A robot vacuum of 1.8 kg drives on two wheels. You are designing the tread that goes on each hub, so 200,000 a year.

Datum: wheel axis, z 0 at mid-width. The ABS hub has a 45 mm rim from z -6.8 to 8, with six keys 2.4 wide and 1 high along it. A flange of 48.4 diameter closes it from z -8 to -6.8. The axle runs 28 above the floor, which fixes the rolling diameter at 56. Walls stand 9.5 to one side and 10 to the other; keep 0.5 clear for play.

Normal load is 6.8 N, at worst the full 17.7 N on one wheel. Torque peaks at 0.35 N m; speed is 73 rpm. The wheel must climb a 3 mm strip, which needs a grip of 0.5 on tile and wood with some dust. It must not mark floors or thump.

Grip on dusty tile calls for a soft tread with edges, and quiet running calls for one that never drops into a gap. Two rows of 20 lugs do both. Each lug fills half its pitch and the rows are staggered by half a pitch, so a lug of one row takes over as the other's leaves. The lugs are 1.3 high on a body 4.2 thick.

TPE is injection moulded straight over the hub, which saves a fitting step. The tyre fills round the six keys, so torque does not rest on adhesion: 0.35 N m at a radius of 23 mm is 15 N, or 2.5 N a key. The flange backs it on one side.

At 17 wide it stands 0.5 past the hub at each side and stays 1 mm off the nearer wall. The mould parts between the rows, and each row is drafted away from that plane.

The part in CadQuery (millimetres):

```python
"""Tyre."""

import math
import cadquery as cq

SIDES = (1, -1)  # toward +z, toward -z
DRAFT = 0.6
MODULE = 0.5
PINION_TEETH = 12
WHEEL_TRAIN = (26, 34, 42, 50)
CENTRES = [MODULE * (PINION_TEETH + teeth) / 2 for teeth in WHEEL_TRAIN]
STATIONS = [sum(CENTRES[:k + 1]) for k in range(4)]
ARM_LENGTH = STATIONS[-1]
TYRE_D = 56.0
TYRE_W = 17.0
TYRE_LUGS = 20
RIM_D, RIM_KEYS = 45.0, 6
AXLE_Z = TYRE_D / 2
PIVOT_Z = 32.0
ARM_SLOPE = math.degrees(math.asin((PIVOT_Z - AXLE_Z) / ARM_LENGTH))


def turned(body, angle):
    return body.rotate((0, 0, 0), (0, 0, 1), angle)


def drafted_disc(r, start, height):
    """A disc of radius r at start, narrowing upward by DRAFT."""
    top = r - height * math.tan(math.radians(DRAFT))
    return cq.Workplane(obj=cq.Solid.makeCone(r, top, height, cq.Vector(0, 0, start)))


half, tread = TYRE_W / 2, TYRE_D / 2 - 1.3

# one lug, on +y, between two radial walls
y0, y1 = tread - 1, TYRE_D / 2 + 1
spread = math.tan(math.radians(90 / TYRE_LUGS))
lug = (
    cq.Workplane("XY")
    .polyline([(-y0 * spread, y0), (y0 * spread, y0), (y1 * spread, y1), (-y1 * spread, y1)])
    .close()
    .extrude(half, taper=DRAFT)
    .intersect(drafted_disc(TYRE_D / 2, 0, half))
)
row = drafted_disc(tread, 0, half)
for k in range(TYRE_LUGS):
    row = row.union(turned(lug, k * 360 / TYRE_LUGS))

# two staggered rows of lugs
upper, lower = (
    turned(row if side > 0 else row.mirror("XY"), ARM_SLOPE + side * 90 / TYRE_LUGS)
    for side in SIDES
)
tyre = upper.union(lower)

# recess for the rim's flange
tyre = tyre.cut(
    cq.Workplane("XY", origin=(0, 0, -half - 1)).circle((RIM_D + 3.4) / 2).extrude(2.7)
)

# seat for the rim and its keys
seat_z = -half + 1.7
seat_h = half + 1 - seat_z
rim = drafted_disc(RIM_D / 2, seat_z, seat_h)
keys = (
    cq.Workplane("XY", origin=(0, 0, seat_z))
    .rect(RIM_D + 2, 2.4)
    .extrude(seat_h, taper=DRAFT)
)
for k in range(RIM_KEYS // 2):  # each bar makes two opposite keys
    rim = rim.union(turned(keys, k * 360 / RIM_KEYS))

result = tyre.cut(rim)
```
